We need the lower half of a housing for a vehicle's controller board and safety relay; a separate vented hood will close it from above. Taking the middle of its foot as datum, the vehicle's floor has M5 screws from below at ±40 by ±40 mm, 6 mm locating pins at ±40 across and a 15 mm sound opening 16 to the left and 38 toward the nose, under the board's sounder; the board is 136 by 100 mm with M3 holes at ±63 by ±45, and the relay, 45 x 68 and 66 deep, hangs upright on two M4 screws, 78 and 98 mm up. Cables come in from the nose at ±45 mm across and 60 up, and from the power box behind, whose three outlets lie at 0 and ±45 across and 44 up; there is room for 65 mm toward the nose, 72 toward the tail and 188 upward, and 30 a year are wanted, for dry indoor use.

Both units have to be wired with the hood off, so I fold an open tray instead of a closed box. It is 1.5 mm DC01, laser-cut with four bends and powder coated. The corners stay open, which saves welding.

The floor is 160 by 118 mm and leaves 7.5 to 10.5 mm round the board. The wall toward the nose rises to 123 mm and carries the relay above the board. The opposite wall stops at 66 mm and the ends at 24, so a hand and a screwdriver get in; the hood makes up the rest.

Five 25 mm grommet holes take the cables: three in the low wall and two in the tall one. The board stands on 10 mm pressed-in standoffs, with the sound hole under its sounder. Clinch nuts, M5 in the floor and M4 in the tall wall, hold box and hood, because 1.5 mm sheet is too thin to tap.

CAD program (CadQuery, mm):

```python
"""Control box.

The origin is in the middle of the foot; +y points to the nose and +x to the vehicle's right.
FLOOR_Z, PAN_TOP, RELAY_Z and the grommets' heights count from the ground, 28 below the foot.
SOUNDER_AT counts +x to the left and +y to the tail, so its signs are turned for the floor's hole.
"""

import cadquery as cq

SIDES = (1, -1)
CLEAR = {3: 3.4, 4: 4.5, 5: 5.5, 6: 6.6, 8: 9}  # ISO 273 medium
CLINCH = {4: (5.4, 7.9, 2), 5: (6.4, 8.7, 2), 6: (8.7, 11, 4)}  # hole, body, height


def corners(x, y, centre=(0, 0)):
    return [(centre[0] + a * x, centre[1] + b * y) for a in SIDES for b in SIDES]


def pair(x, y=0):
    return [(s * x, y) for s in SIDES]


FLOOR_Z = 24
PAN_T = 4
PAN_TOP = FLOOR_Z + PAN_T
LOCATOR_HOLE_D = 6.3
SHEET_T = 1.5
SHEET_R = 1.5
CONTROL_BOX = (160, 118, 123)
CONTROL_FEET = corners(40, 40)
CONTROL_LOCATORS = pair(40)
LOW_WALL = 66
LOW_END = 24
HOOD_SCREW_X = 60
HOOD_SCREW_DROP = 10
GROMMET = (25, 19)
GROMMET_X = 45
LOW_GROMMET_Z = 72
NOSE_GROMMET_Z = 88
RELAY_Z = 104
RELAY_SCREWS = [(0, 22), (0, 2)]
CONTROLLER_SCREWS = corners(63, 45)
STANDOFF = (4.2, 10)
SOUNDER_AT = (16, -38)
SOUND_PORT_D = 15


def bent(plane, width, near, far, reach):
    """A sheet bent up at both sides, reaching equally far to either side of the plane."""
    x, bend = width / 2, SHEET_R + SHEET_T
    return (
        cq.Workplane(plane)
        .moveTo(-x, near)
        .lineTo(-x, bend)
        .tangentArcPoint((bend, -bend))
        .lineTo(x - bend, 0)
        .tangentArcPoint((bend, bend))
        .lineTo(x, far)
        .lineTo(x - SHEET_T, far)
        .lineTo(x - SHEET_T, bend)
        .tangentArcPoint((-SHEET_R, -SHEET_R))
        .lineTo(bend - x, SHEET_T)
        .tangentArcPoint((-SHEET_R, SHEET_R))
        .lineTo(SHEET_T - x, near)
        .close()
        .extrude(reach, both=True)
    )


def tray(width, depth, near, far, ends):
    """A folded tray on z = 0, with open corners: the walls at -y and +y and the two ends have their own heights."""
    x, y, bend = width / 2, depth / 2, SHEET_R + SHEET_T
    return (
        cq.Workplane("XY")
        .box(width - 2 * bend, depth - 2 * bend, SHEET_T, centered=(True, True, False))
        .union(bent("YZ", depth, near, far, x - bend - SHEET_T))
        .union(bent("XZ", width, ends, ends, y - bend - SHEET_T))
    )


LOW_GROMMETS = [(k * GROMMET_X, LOW_GROMMET_Z) for k in (-1, 0, 1)]
CONTROL_SCREWS = [(u, RELAY_Z + v) for u, v in RELAY_SCREWS]


def box_chassis(size, floor_holes, wall_holes):
    chassis = tray(size[0], size[1], LOW_WALL, size[2], LOW_END)

    chassis = chassis.copyWorkplane(cq.Workplane("XY"))
    for places, diameter in floor_holes:
        chassis = chassis.pushPoints(places).circle(diameter / 2).cutBlind(SHEET_T)

    chassis = (
        chassis.copyWorkplane(cq.Workplane("XZ", origin=(0, 0, -PAN_TOP)))
        .pushPoints(LOW_GROMMETS)
        .circle(GROMMET[0] / 2)
        .cutBlind(size[1])
    )
    for places, diameter in wall_holes:
        chassis = chassis.pushPoints(places).circle(diameter / 2).cutBlind(-size[1])

    return (
        chassis.copyWorkplane(cq.Workplane("XZ"))
        .pushPoints(pair(HOOD_SCREW_X, size[2] - HOOD_SCREW_DROP))
        .circle(CLINCH[4][0] / 2)
        .cutBlind(-size[1])
    )


floor = [
    (CONTROL_FEET, CLINCH[5][0]),
    (CONTROL_LOCATORS, LOCATOR_HOLE_D),
    (CONTROLLER_SCREWS, STANDOFF[0]),
    ([(-SOUNDER_AT[0], -SOUNDER_AT[1])], SOUND_PORT_D),
]

result = box_chassis(CONTROL_BOX, floor, [(CONTROL_SCREWS, CLEAR[4]), (pair(GROMMET_X, NOSE_GROMMET_Z), GROMMET[0])])
```
